On top of a delivery robot's base, a removable metal deck plate covers a round opening above the electronics. Drink that runs off the plate's edge collects in a gutter around it. A seal must keep it out of the opening. Radii are from the robot's axis.

- Below: a plastic ring, flat from the opening's edge at 200 outward.
- Above: the deck plate, 2 mm aluminium, radius 226. Screwed down, it stops 2 mm above the ring.
- Six posts, 7 mm across, come up through the ring at radius 215, at 0, 45, 135, 180, 225 and 315 degrees. The plate lies on their tops and is screwed to them. Drink must not creep down beside them.
- At 90 and 270 degrees, the feet of the mast begin at 216.
- The plate comes off for every battery change, and the seal should stay on it.
- 100 a year.

The gap is fixed by the posts, so the seal only has to be thicker than it: 3 mm closed-cell foam, squeezed by a third to 2 mm at the posts. Closed cells don't soak up drink, and a self-adhesive face keeps the seal on the plate when that is lifted.

The main band runs from radius 203 to 209. It stays on the flat beside the opening and passes 7 mm inside the mast's feet. At 6 mm wide it pushes back less than a broad one, which matters because the thin plate has no screw for 90 degrees on each side. The width alone isn't enough, though: a medium foam presses with about 50 kPa, or 0.3 N per mm of band, and would lift the plate by roughly 0.9 mm midway between those screws, which leaves hardly any squeeze. The foam must therefore be a very soft grade, with at most 15 kPa when squeezed by a third. The plate then lifts by roughly 0.6 mm there, and 0.4 mm of squeeze is left.

The posts stand outside this band, in the wet. Each therefore gets a round lobe, 18 mm across, that merges with the band and has a 7 mm hole fitting closely round the post. Band and lobes are one flat piece, cut in one go, without joints that could leak.

CAD program (CadQuery, mm):

```python
"""Deck gasket. Closed-cell foam under the deck plate, squeezed until that meets the pillars; it keeps spilt drink in the gutter"""

import math
import cadquery as cq

DECK_SEAT = 323
DECK_WALL = 2.6
GASKET_R, GASKET_T, GASKET_FITTED, GASKET_LOBE_D = (203, 209), 3, 2, 18
GUTTER_Z = DECK_SEAT + DECK_WALL
DECK_PLATE_Z = GUTTER_Z + GASKET_FITTED
DECK_SCREW_R, DECK_SCREW_ANGLES = 215, (0, 45, 135, 180, 225, 315)
PILLAR_SPIGOT = (7, DECK_PLATE_Z - DECK_SEAT)


def round_base(angle, radius):
    return radius * math.sin(math.radians(angle)), -radius * math.cos(math.radians(angle))


DECK_SCREWS = [round_base(a, DECK_SCREW_R) for a in DECK_SCREW_ANGLES]

lobes = cq.Workplane("XY").pushPoints(DECK_SCREWS).circle(GASKET_LOBE_D / 2).extrude(GASKET_T)
holes = cq.Workplane("XY").pushPoints(DECK_SCREWS).circle(PILLAR_SPIGOT[0] / 2).extrude(GASKET_T)

gasket = (
    cq.Workplane("XY")
    .circle(GASKET_R[1])
    .circle(GASKET_R[0])
    .extrude(GASKET_T)
    .union(lobes)
    .cut(holes)
)

result = gasket
```
